Along each side of the robot, something has to hold the top edge of the plastic skirt and the light strip above it. Distances are inward from the skirt's outer face; heights are from the floor; x is from mid length, to the right as seen from outside.

The base plate's top is at 168.8 mm, and its edge is 19 mm in. It has M4 threads 61 mm in, at x = -250, -30, 110 and 250. The skirt's upright edge has its back face 46.5 mm in, with M4 screws from outside at x = ±80 and ±240, height 220. The light strip (520 long, 12 wide) sticks to a downward face at height 240, centred 32 mm in. A blade aerial with a 60 x 16 mm foot stands above it. The top cover's wall reaches about 5 mm in.

Someone leaning on the skirt can put 190 N on its screws, spread along the edge. 1,000 a year.

Three faces are needed: one flat on the plate, one upright behind the skirt and one level above the light. A Z bent from a single strip of 1.9 mm S235 gives all three with two bends, and laser cutting puts every hole in the flat blank. It is zinc plated.

It is 540 mm long, 10 mm beyond the light at each end. The top flange is 22 mm wide, enough for the 16 mm aerial foot above and the strip below.

The skirt's screws come from outside, so the upright has 5.4 mm holes for clinch nuts. The foot has 5.2 mm holes for its M4 screws; that play lets the rail be set to the skirt.

190 N acts about 50 mm above the foot, which is 9.7 N m. Spread over the length, that would be about 30 MPa in the bend, but only four screws hold the foot down. The busiest takes up to a third, 3.2 N m, and spreading at 45 degrees from its head, about 30 mm of the bend works with it: 3,200 / (30 x 1.9² / 6) is about 180 MPa, still under the 235 MPa at which S235 yields.

CAD program (FreeCAD, mm):

```python
"""Side rail."""

import FreeCAD as App
import Part
from FreeCAD import Vector

WALL = 3.5
GROOVE = 43
SKIRT_SCREW_Z = 220
SIDE_SCREWS = (-240, -80, 80, 240)
THIN, PLATE = 1.9, 4.76
BEND_R = 2
CLINCH_HOLE = 5.4
BASE_Z = 164
BASE_TOP = BASE_Z + PLATE
LIGHT_Z = 240
SIDE_RAIL = 540
RAIL_SCREW_IN = 61
SIDE_RAIL_FEET = (-250, -30, 110, 250)


def fillet_bends(shape, corners, radius):
    """Round the edges that run along the rail through the (y, z) corners."""
    edges = [e for e in shape.Edges
             if any((e.CenterOfMass - Vector(0, y, z)).Length < 0.001 for y, z in corners)]
    return shape.makeFillet(radius, edges)


length = SIDE_RAIL
feet = SIDE_RAIL_FEET

web = GROOVE + WALL
section = [
    (web - 22, LIGHT_Z),
    (web, LIGHT_Z),
    (web, BASE_TOP),
    (RAIL_SCREW_IN + 8, BASE_TOP),
    (RAIL_SCREW_IN + 8, BASE_TOP + THIN),
    (web + THIN, BASE_TOP + THIN),
    (web + THIN, LIGHT_Z + THIN),
    (web - 22, LIGHT_Z + THIN),
]
outline = Part.makePolygon([Vector(-length / 2, y, z) for y, z in section + section[:1]])
rail = Part.Face(outline).extrude(Vector(length, 0, 0))

# Inside, then outside of the two bends
rail = fillet_bends(rail, [section[1], section[5]], BEND_R)
rail = fillet_bends(rail, [section[2], section[6]], BEND_R + THIN)

holes = [Part.makeCylinder(5.2 / 2, THIN, Vector(x, RAIL_SCREW_IN, BASE_TOP)) for x in feet]
holes += [Part.makeCylinder(CLINCH_HOLE / 2, THIN, Vector(x, web, SKIRT_SCREW_Z), Vector(0, 1, 0))
          for x in SIDE_SCREWS]
rail = rail.cut(holes)

result = rail
Part.show(result)
```
